- Closes one end of a slit-tube air cylinder and carries it on the machine. Datum: outer end face y = 0, middle plane u = 0, base z = 0.
- Tube: end face at y = 32, bore 32 mm at z = 23, M5 threads at u = ±14.5, z = 8.5 and 37.5, air passages of 6 mm at u = ±23, z = 12.5.
- Machine: M8 from below or M6 from above at u = ±37.5, y = 6.5.
- Two Rc 1/8 connections on the end face, one for this chamber and one for the left passage.
- Takes a 10 mm cushion tube on the bore's axis and, from the left, a 34 mm throttle needle with M5 thread.
- A sealing belt, 11 mm wide, and a dust band above it, up to z = 45.2, end here under M3 screws. Between them a clamp, 14.2 mm wide, stands astride the belt; its tab, 17 mm wide, bears on the end face from z = 37.5 to 46.5.
- A key for the stop bolt passes at z = 59. The bolt's block and the block's clamps butt on the cover's inner face, y = 32, from z = 34.5 up, and can pass the piston's thrust to it when the table is stopped.
- 0.8 MPa, 643 N end force; 1,200 a year.

Crossing air holes from five sides decide the process: the cover is milled and drilled from 6061-T6 bar. Its body is 88 by 32 mm and 48 mm high.

A 31.9 mm boss enters the bore by 10 mm. Its groove leaves a 2.5 mm O-ring 2.0 mm of height, a squeeze of 0.5 mm. Four M5 screws share 643 N, 161 N each. With the table on its stop, this chamber is vented and the same thrust can come through the stop block instead, at z = 49.5 at most. Tipping about the base, 643 × 49.5 / (2 × 37.5 + 2 × 8.5² / 37.5) puts 404 N on each upper screw, still little for an M5. The table's blow on the stop comes on top and is not in this sum.

The middle port leads straight to the cushion tube. The left port meets the left passage through a riser that stops at z = 22, below the cross hole at z = 28.5, so the two air routes stay apart. A 2 mm hole from the boss's face leads trapped air to the needle.

An 18 mm wide slot lets belt, band and clamp through, and its floor continues the boss. A raised middle land, to z = 49.5, gives the M3 screws 3.5 mm of full thread. Side and bottom ports allow other piping and are plugged.

The part in FreeCAD (millimetres):

```python
"""Head cover near."""

import math
import FreeCAD as App
import Part
from FreeCAD import Vector

AXIS_Z = 23
WIDTH = 88
PASSAGE_U, PASSAGE_Z, PASSAGE_D = 23, 12.5, 6  # lengthwise air passages
TIE_PITCH = 29
LEAD_IN, MOUTH = 0.8, 0.4  # chamfers that a seal passes, and those on holes
COVER_L, COVER_H, CROWN_W, CROWN_H = 32, 48, 27.5, 1.5
BOSS_D, BOSS_L = 31.9, 10
GASKET_D, GASKET_W, GASKET_Y = 28, 3.2, 36
TIE_HOLE, CAP_BORE, CAP_DEPTH = 5.5, 9.5, 5.3
MOUNT_U, MOUNT_Y, MOUNT_D, MOUNT_BORE, MOUNT_DEPTH, MOUNT_THREAD = 37.5, 6.5, 6.8, 11, 6.5, 16
PORT_D = 9.728
PORT_CORE = 8.5
PORT_DEPTH = 8
BOTTOM_D, BOTTOM_CORE, BOTTOM_DEPTH = 7.723, 6.4, 9  # Rc 1/16 (ISO 7-1) in the bottom ports
SPOT_D = 11
SPOT_DEPTH = 2.5
FRONT_U, FRONT_Z = 22, 21  # front port of the far chamber
CROSS_Y, CROSS_Z, LOW_Y = 16.5, 28.5, 22  # side ports
GALLERY_D, GALLERY_Y = 6, 20
SEAT_D, SEAT_DEPTH = 9, 1.15  # for the passage O-rings
SLOT_W, SLOT_Z, SLOT_R = 18, 45.6, 2.9  # way for belt, band and clamp
BAND_SCREWS = [(-4, 23), (4, 23)]
BELT_SCREW = (0, 7.5)
BAND_SCREW_D = 3
NEEDLE_Y = 26.5
NEEDLE_STEPS = [(8, 3), (6.8, 14.4), (6.6, 15), (5, 24), (4.2, 35), (3.3, 42)]  # ring seat, seal bore and its run-out, M5, stem room, valve seat
BLEED_U, BLEED_D = 11, 2
SPIGOT_D = 10
SPIGOT_SEAT = 10
RISERS = FRONT_Z + 1, CROSS_Z + 1  # depth of the left and the right drilling from the base
TIES = [(i * TIE_PITCH / 2, AXIS_Z + k * TIE_PITCH / 2) for i in (-1, 1) for k in (-1, 1)]


def polygon_face(points):
    """A face through 3D corners."""
    return Part.Face(Part.makePolygon(points + points[:1]))


def bore(part, at, along, *steps, point=180, mouth=0):
    """Stepped holes into the part, at one point or a list of them: (diameter, depth) for each step, the drill's point, and a chamfer at the mouth."""
    outline = [(0, 0)]
    if mouth:
        outline += [(steps[0][0] / 2 + mouth, 0), (steps[0][0] / 2, mouth)]
    else:
        outline.append((steps[0][0] / 2, 0))
    start = 0
    for d, depth in steps:
        if start:
            outline.append((d / 2, start))
        outline.append((d / 2, depth))
        start = depth
    outline.append((0, start + steps[-1][0] / 2 / math.tan(math.radians(point / 2))))
    tool = polygon_face([Vector(r, 0, z) for r, z in outline]).revolve(Vector(0, 0, 0), Vector(0, 0, 1), 360)
    turn = App.Rotation(Vector(0, 0, 1), Vector(*along))
    for place in (at if isinstance(at, list) else [at]):
        part = part.cut(tool.transformed(App.Placement(Vector(*place), turn).toMatrix()))
    return part


def belt_slot():
    """The way through a head cover: its floor continues the boss."""
    u = SLOT_W / 2
    low = AXIS_Z + math.sqrt((BOSS_D / 2) ** 2 - u ** 2)
    a, b = Vector(-u, 0, low), Vector(u, 0, low)
    c, d = Vector(u, 0, SLOT_Z), Vector(-u, 0, SLOT_Z)
    wire = Part.Wire([
        Part.Arc(a, Vector(0, 0, AXIS_Z + BOSS_D / 2), b).toShape(),
        Part.LineSegment(b, c).toShape(),
        Part.LineSegment(c, d).toShape(),
        Part.LineSegment(d, a).toShape(),
    ])
    slot = Part.Face(wire).extrude(Vector(0, COVER_L, 0))
    corners = [e for e in slot.Edges if abs(e.CenterOfMass.y - COVER_L / 2) < 0.01]
    return slot.makeFillet(SLOT_R, corners)


needle_side = -1

port = (PORT_D, PORT_DEPTH), (PORT_CORE, PORT_DEPTH + 1.5)
face_y = COVER_L + BOSS_L

half = [(WIDTH / 2, 0), (WIDTH / 2, COVER_H), (CROWN_W / 2 + CROWN_H, COVER_H), (CROWN_W / 2, COVER_H + CROWN_H)]
section = half + [(-x, z) for x, z in reversed(half)]
cover = polygon_face([Vector(x, 0, z) for x, z in section]).extrude(Vector(0, COVER_L, 0))

boss_outline = [(0, COVER_L), (BOSS_D / 2, COVER_L), (BOSS_D / 2, GASKET_Y), (GASKET_D / 2, GASKET_Y), (GASKET_D / 2, GASKET_Y + GASKET_W), (BOSS_D / 2, GASKET_Y + GASKET_W),
                (BOSS_D / 2, face_y - LEAD_IN), (BOSS_D / 2 - LEAD_IN, face_y), (0, face_y)]
boss = polygon_face([Vector(r, y, AXIS_Z) for r, y in boss_outline]).revolve(Vector(0, 0, AXIS_Z), Vector(0, 1, 0), 360)
cover = cover.fuse(boss).removeSplitter()
cover = cover.cut(belt_slot())

cover = bore(cover, [(x, y, COVER_H + CROWN_H) for x, y in [*BAND_SCREWS, BELT_SCREW]], (0, 0, -1), (BAND_SCREW_D, COVER_H + CROWN_H - SLOT_Z + 1), mouth=MOUTH)
cover = bore(cover, [(x, 0, z) for x, z in TIES], (0, 1, 0), (CAP_BORE, CAP_DEPTH), (TIE_HOLE, COVER_L))
# Front ports, cushion spigot, needle and its bleed hole
cover = bore(cover, (0, 0, AXIS_Z), (0, 1, 0), port[0], (PORT_CORE, GALLERY_Y), point=140, mouth=MOUTH)
cover = bore(cover, (-FRONT_U, 0, FRONT_Z), (0, 1, 0), *port, (PASSAGE_D, CROSS_Y + 1), point=140, mouth=MOUTH)
cover = bore(cover, (0, face_y, AXIS_Z), (0, -1, 0), (SPIGOT_D, SPIGOT_SEAT), (GALLERY_D, face_y - GALLERY_Y), mouth=MOUTH)
cover = bore(cover, (needle_side * WIDTH / 2, NEEDLE_Y, AXIS_Z), (-needle_side, 0, 0), *NEEDLE_STEPS, mouth=MOUTH)
cover = bore(cover, (needle_side * (WIDTH / 2 - NEEDLE_STEPS[0][1]), NEEDLE_Y, AXIS_Z), (-needle_side, 0, 0), (NEEDLE_STEPS[1][0], 1), mouth=MOUTH)
cover = bore(cover, (needle_side * BLEED_U, face_y, AXIS_Z), (0, -1, 0), (BLEED_D, face_y - NEEDLE_Y))
cover = bore(cover, (-WIDTH / 2, LOW_Y, PASSAGE_Z), (1, 0, 0), *port, (PASSAGE_D, WIDTH / 2 - PASSAGE_U - 1), mouth=MOUTH)
for side, riser in zip((-1, 1), RISERS):
    # Side port, passage, bottom port and mounting hole (M8 from below)
    cover = bore(cover, (side * WIDTH / 2, CROSS_Y, CROSS_Z), (-side, 0, 0), *port, (PASSAGE_D, WIDTH / 2), mouth=MOUTH)
    cover = bore(cover, (side * PASSAGE_U, COVER_L, PASSAGE_Z), (0, -1, 0), (SEAT_D, SEAT_DEPTH), (PASSAGE_D, COVER_L - CROSS_Y - 1))
    cover = bore(cover, (side * PASSAGE_U, CROSS_Y, 0), (0, 0, 1), (SPOT_D, SPOT_DEPTH), (BOTTOM_D, BOTTOM_DEPTH), (BOTTOM_CORE, BOTTOM_DEPTH + 1.5), (PASSAGE_D, riser), point=140)
    cover = bore(cover, (side * MOUNT_U, MOUNT_Y, COVER_H), (0, 0, -1), (MOUNT_BORE, MOUNT_DEPTH), (MOUNT_D, COVER_H))
    cover = bore(cover, (side * MOUNT_U, MOUNT_Y, 0), (0, 0, 1), (8, MOUNT_THREAD))

result = cover
Part.show(result)
```
